- The turning floor of a toy robot's torso; it carries two drives. Datum: waist axis, and the top of the fixed ABS plate below. x points to the robot's left, y to its back.
- Waist: journal of 29.2 mm; above it, gear teeth out to 16.3 mm radius, with their underside at z 1.65.
- Torso shell: tapered groove from 34.3 to 36 mm radius, with a 3.8 mm wide key at +x.
- Gearbox feet: (17.5, ±8) at z 10.6; (-10.9, 16) at z 19.1.
- Gear cover: (11, -19) at z 9.8; (-25.6, -14.3) at z 19.2.
- Two knurled 2 mm steel gear pins: (-12.5, -18.4), its gear resting at z 6.0; (-1.0, -19.0), its gear at z 2.8.
- Motor: 25 long, 20 high, 15 wide; axis along y at x -20, z 15.9; front face at y -11.5; 6.15 mm front nose, 10 mm rear boss; at the rear, terminals 2 mm wide, 6.6 mm above and below the axis. A rib of the gearbox above holds it down.
- Load: 2.5 N weight, 0.12 N·m twist.
- 100,000 a year.

One moulding holds every shaft position of the waist drive, so no stack of parts adds error. It also has to slide, which decides for acetal.

The floor is a 1.3 mm disc with a 29.5 mm bore. It rests on a bead only 1.45 mm wide next to the journal, where friction has the shortest lever. Bead and disc are 1.48 mm high in the 1.65 mm gap, so the gear teeth hold the deck down with 0.17 mm of play.

A 4 mm notch takes the shell's key, which carries 0.12 / 0.035 = 3.4 N. Tapered posts rise to the five screw seats, and a rib braces the tall one at the back.

The motor drops from above into two 1.5 mm end walls with open slots for its nose and rear boss. A side wall against its flat stops it turning. The taller gear pin has a boss with 3.4 mm of grip. A flat on the rim leaves room for the gate.

CAD program (CadQuery, mm):

```python
"""Deck. Carries both drives. It turns under the gear teeth of the waist, and bears on the fixed plate by a narrow greased bead.
Each z here is 58.9 (PLATE_TOP) more than in the brief."""

import math
import cadquery as cq

DRAFT = 1.0
SMALL = dict(d=1.7, pilot=1.3, clear=2.0, boss=3.8, recess=3.8)
PIN_KNURL = 1.98
PLATE_TOP = 58.9
PLATE_R = 33.6
DECK_LOW, DECK_TOP, DECK_R, WAIST_R, THRUST_R = 59.1, 60.4, 35.7, 14.6, 16.2
MODULE = 0.5
PINION = 10
WORM_WHEEL = 20
CLUTCH_WHEEL = 36
WAIST_PINION = 12
RING_GEAR = 64
MOTOR_NOSE = 6.15
BOX_FEET = [(17.5, -8, 69.5), (17.5, 8, 69.5), (-10.9, 16, 78)]
WORM_AT = (-20, 74.8)
WORM_D = 5
WAIST_MOTOR_FACE = -11.5
WORM_WHEEL_AT = (WORM_AT[0] + WORM_D / 2 + MODULE * WORM_WHEEL / 2, -18.4)
RING_TOP = 64.9
BRIDGE_Z = 68.7
BRIDGE_ROOF = 78.1
BRIDGE_SCREWS = [(11, -19, BRIDGE_Z), (-25.6, -14.3, BRIDGE_ROOF)]


def crossing(a, ra, b, rb):
    """Where the circles about a and b cross, left of the line from a to b."""
    gap = math.dist(a, b)
    turn = math.atan2(b[1] - a[1], b[0] - a[0]) + math.acos((ra**2 + gap**2 - rb**2) / (2 * ra * gap))
    return a[0] + ra * math.cos(turn), a[1] + ra * math.sin(turn)


CLUTCH_AT = crossing((0, 0), MODULE * (WAIST_PINION + RING_GEAR) / 2, WORM_WHEEL_AT, MODULE * (PINION + CLUTCH_WHEEL) / 2)


def prism(x0, x1, y0, y1, top, draft=0.5):
    """A wall that stands on the deck, narrowing by the draft."""
    return (
        cq.Workplane("XY", origin=((x0 + x1) / 2, (y0 + y1) / 2, DECK_TOP))
        .rect(x1 - x0, y1 - y0)
        .extrude(top - DECK_TOP, taper=draft)
    )


def cone(at, d, start, end, draft=DRAFT):
    """A round pin of diameter d at start, narrowing by the draft."""
    height = abs(end - start)
    tip = d / 2 - height * math.tan(math.radians(draft))
    way = cq.Vector(0, 0, 1 if end > start else -1)
    return cq.Workplane(obj=cq.Solid.makeCone(d / 2, tip, height, cq.Vector(at[0], at[1], start), way))


def block(x0, x1, y0, y1, z0, z1):
    return cq.Workplane("XY", origin=(x0, y0, z0)).box(x1 - x0, y1 - y0, z1 - z0, centered=False)


WORM_PIN_Z = 61.5

x, z = WORM_AT

deck = (
    cq.Workplane("XZ")
    .polyline([
        (WAIST_R + 0.15, PLATE_TOP + 0.02),
        (THRUST_R, PLATE_TOP + 0.02),
        (THRUST_R + 0.2, DECK_LOW),
        (DECK_R, DECK_LOW),
        (DECK_R, DECK_TOP - 0.05),
        (PLATE_R, DECK_TOP),
        (WAIST_R + 0.15, DECK_TOP),
    ])
    .close()
    .revolve(360, (0, 0, 0), (0, 1, 0))
)
deck = deck.cut(block(PLATE_R + 0.3, 40, -2, 2, DECK_LOW, DECK_TOP))  # keys it to the left shell
deck = deck.cut(block(-40, 0.5 - DECK_R, -20, 20, DECK_LOW, DECK_TOP))  # a flat for the gate

for foot in BOX_FEET:
    deck = deck.union(cone(foot[:2], SMALL["boss"] + 0.4, DECK_TOP, foot[2], draft=0.6))
for at in BRIDGE_SCREWS:
    deck = deck.union(cone(at[:2], SMALL["boss"] + 0.3, DECK_TOP, at[2], draft=0.6))
deck = deck.union(cone(WORM_WHEEL_AT, 4.4, DECK_TOP, RING_TOP))
deck = deck.union(cone(CLUTCH_AT, 4.4, DECK_TOP, DECK_TOP + 1.2))

# the motor's end walls
for face, way, bore, reach in (
    (WAIST_MOTOR_FACE, -1, MOTOR_NOSE + 0.06, 4.8),
    (WAIST_MOTOR_FACE + 25, 1, 10.1, 6.6),
):
    y0, y1 = sorted((face + way * 0.05, face + way * 1.55))
    seat = cq.Workplane("XZ", origin=(x, face, z + 4.5)).slot2D(9 + bore, bore, 90).extrude(3, both=True)
    deck = deck.union(prism(x - reach, x + reach, y0, y1, z + 2).cut(seat))
deck = deck.cut(
    block(x - 1.4, x + 1.4, WAIST_MOTOR_FACE + 24, WAIST_MOTOR_FACE + 28, z - 7.6, z)
)  # for its lower terminal

deck = deck.union(prism(x - 8.9, x - 7.45, -8, 1, z + 5))
deck = deck.union(
    prism(x + 6, BOX_FEET[2][0], WAIST_MOTOR_FACE + 25.2, WAIST_MOTOR_FACE + 26.45, z + 1)
)  # braces the tall foot

for at in BOX_FEET + BRIDGE_SCREWS:
    deck = deck.cut(cone(at[:2], SMALL["pilot"] + 0.04, at[2], at[2] - 8, draft=0.5))
for at, low in ((WORM_WHEEL_AT, WORM_PIN_Z), (CLUTCH_AT, PLATE_TOP)):
    deck = deck.cut(cq.Workplane("XY", origin=(*at, low)).circle(PIN_KNURL / 2).extrude(RING_TOP - low))

result = deck
```
